To tension the mesh of a drum pad, five M5 bolts pull this part down onto the ring that holds the mesh. Heights are from the pad's underside. The ring spans radii 83 to 89.5 mm, with its top at 45 and its foot at 38. The bolts stand on radius 95, 72 degrees apart; each has a 10 mm washer, 1 mm thick, and a square head rising 8 mm above that for a drum key. The mesh's face is at 56, and its skirt reaches radius 85.8 at height 45. A rubber rim begins at radius 104. Bosses on the body, 13.5 mm across, end at 31 below the bolts and should stop the travel after 7 mm. Each bolt pulls up to 250 N. Sticks strike here too, so no bolt head may stand proud. Yearly need: 60,000.

Between bolts the part is a curved beam about 119 mm long, which has to press evenly on the ring. Glass-filled polyamide (PA6-GF30) is stiff enough in a channel section, and injection moulding gives the channel, ribs and bolt seats in one shot. The walls are about 2.8 mm, cored from below, with 20 radial ribs of 1.4 mm.

An inner shoulder at height 45 presses on the ring. Below it the ribs and sleeves end at radius 90.1, which centres the ring with 0.6 mm of play. The bolt recesses have their floor at 47: washer and head then end at 56, half a millimetre under the top at 56.5. They open outward and are drafted along the mould's pull.

Sleeves of 11.5 mm run down to 38 and land on the body's bosses after 7 mm. The bolt holes are 6.2 mm, so the part can tilt a little while one bolt is turned, without binding.

CAD program (FreeCAD, mm):

```python
"""Hoop."""

import math

import FreeCAD as App
import Part
from FreeCAD import Vector

DRAFT, RIB_DRAFT = 1, 0.5  # degrees
WALL = 3
RIB_PITCH = 18
RIB_T = 1.4
BOLTS, BOLT_R = 5, 95
RING_R, RING_W, RING_Z, RING_H = 83, 6.5, 38, 7  # aluminium channel
HOOP_R, HOOP_Z = (87, 100.5), 56.5
RECESS_D, RECESS_Z, RECESS_ROUND = 12.5, 47, 2
HOOP_T, RING_PLAY, BOLT_HOLE_D, SLEEVE_D = 2.8, 0.6, 6.2, 11.5  # the hoop's sleeves stop on the body's bosses

ORIGIN, X_AXIS, Z_AXIS = Vector(0, 0, 0), Vector(1, 0, 0), Vector(0, 0, 1)


def lean(height, angle=DRAFT):
    return height * math.tan(math.radians(angle))


def whole(half):
    """An outline's corners on both sides of y = 0."""
    return half + [(x, -y, r) for x, y, r in half[::-1] if y]


def outline(corners):
    """A closed wire from (x, y) corners; a third figure rounds that corner."""
    points = [Vector(c[0], c[1], 0) for c in corners]
    turns = []
    for i, corner in enumerate(corners):
        point = points[i]
        if len(corner) == 2:
            turns.append([point])
            continue
        radius = corner[2]
        back = (points[i - 1] - point).normalize()
        ahead = (points[(i + 1) % len(points)] - point).normalize()
        half_angle = back.getAngle(ahead) / 2
        reach = radius / math.tan(half_angle)
        middle = point + (back + ahead).normalize() * (radius / math.sin(half_angle) - radius)
        turns.append([point + back * reach, middle, point + ahead * reach])

    edges = []
    for turn, following in zip(turns, turns[1:] + turns[:1]):
        if len(turn) == 3:
            edges.append(Part.Arc(*turn).toShape())
        edges.append(Part.LineSegment(turn[-1], following[0]).toShape())
    return Part.Wire(edges)


def turned(corners):
    """A solid of revolution from (r, z) corners."""
    profile = Part.Face(outline(corners)).rotated(ORIGIN, X_AXIS, 90)
    return profile.revolve(ORIGIN, Z_AXIS, 360)


def peg(d, z0, z1, angle=DRAFT):
    """A drafted boss or core pin, d across at z0 and wider toward z1."""
    height = abs(z1 - z0)
    return Part.makeCone(d / 2, d / 2 + lean(height, angle), height, Vector(0, 0, z0), Vector(0, 0, z1 - z0))


def copies(places, tool):
    """The tool's solid at each of the places, angles around the bolt circle."""
    return [tool.translated(Vector(BOLT_R, 0, 0)).rotated(ORIGIN, Z_AXIS, angle) for angle in places]


def rectangle(length, width, z):
    x, y = length / 2, width / 2
    return Part.makePolygon([Vector(-x, -y, z), Vector(x, -y, z), Vector(x, y, z), Vector(-x, y, z), Vector(-x, -y, z)])


BOLT_PLACES = [(i + 0.5) * 360 / BOLTS for i in range(BOLTS)]
RIB_PLACES = [(i + 0.5) * RIB_PITCH for i in range(360 // RIB_PITCH)]
MOUTH_X, MOUTH_Y = HOOP_R[1] - BOLT_R + 0.2, RECESS_D / 2 + 2 * RECESS_ROUND


def recess_outline(z, growth=0):
    """The recess's outline at height z, grown outward all round."""
    side, mouth_x, mouth_y = RECESS_D / 2 + growth, MOUTH_X - growth, MOUTH_Y + growth
    corners = whole([
        (-side, side, side - 0.05),
        (mouth_x, side, RECESS_ROUND - growth),
        (mouth_x, mouth_y, 1 + growth),
        (RECESS_D + growth, mouth_y, 1 + growth),
    ])
    return outline(corners).translated(Vector(0, 0, z))


inner, outer = HOOP_R
ring_r, seat_z, roof = RING_R + RING_W, RING_Z + RING_H, HOOP_Z - HOOP_T
seat_r = ring_r + RING_PLAY

# cored from below, with ribs and bosses
rib_h = HOOP_Z - RING_Z
rib_lean = lean(rib_h, RIB_DRAFT)
rib = Part.makeLoft(
    [
        rectangle(2 * RECESS_D, RIB_T, RING_Z),
        rectangle(2 * (RECESS_D + rib_lean), RIB_T + 2 * rib_lean, HOOP_Z),
    ],
    True,
)
boss = peg(RECESS_D + 4.5, RECESS_Z - WALL, HOOP_Z).fuse(peg(SLEEVE_D, RING_Z, RECESS_Z))
channel = (
    turned([(ring_r, RING_Z), (ring_r, seat_z), (ring_r + 0.2, roof, 1), (outer - HOOP_T, roof, 1), (outer - HOOP_T + 0.3, RING_Z)])
    .cut(copies(RIB_PLACES, rib))
    .cut(copies(BOLT_PLACES, boss))
)

# recesses for the drum key, open outward between rounded corners
recess_h = HOOP_Z - RECESS_Z
recess = Part.makeLoft([recess_outline(RECESS_Z), recess_outline(HOOP_Z, lean(recess_h))], True)

hoop = (
    turned([(inner - 0.25, seat_z), (seat_r, seat_z), (seat_r + 0.1, RING_Z), (outer + 0.35, RING_Z), (outer, HOOP_Z, 1), (inner, HOOP_Z, 1)])
    .cut(channel)
    .cut(copies(BOLT_PLACES, recess))
    .cut(copies(BOLT_PLACES, peg(BOLT_HOLE_D, RECESS_Z, RING_Z, RIB_DRAFT)))
    .removeSplitter()
)

result = hoop
Part.show(result)
```
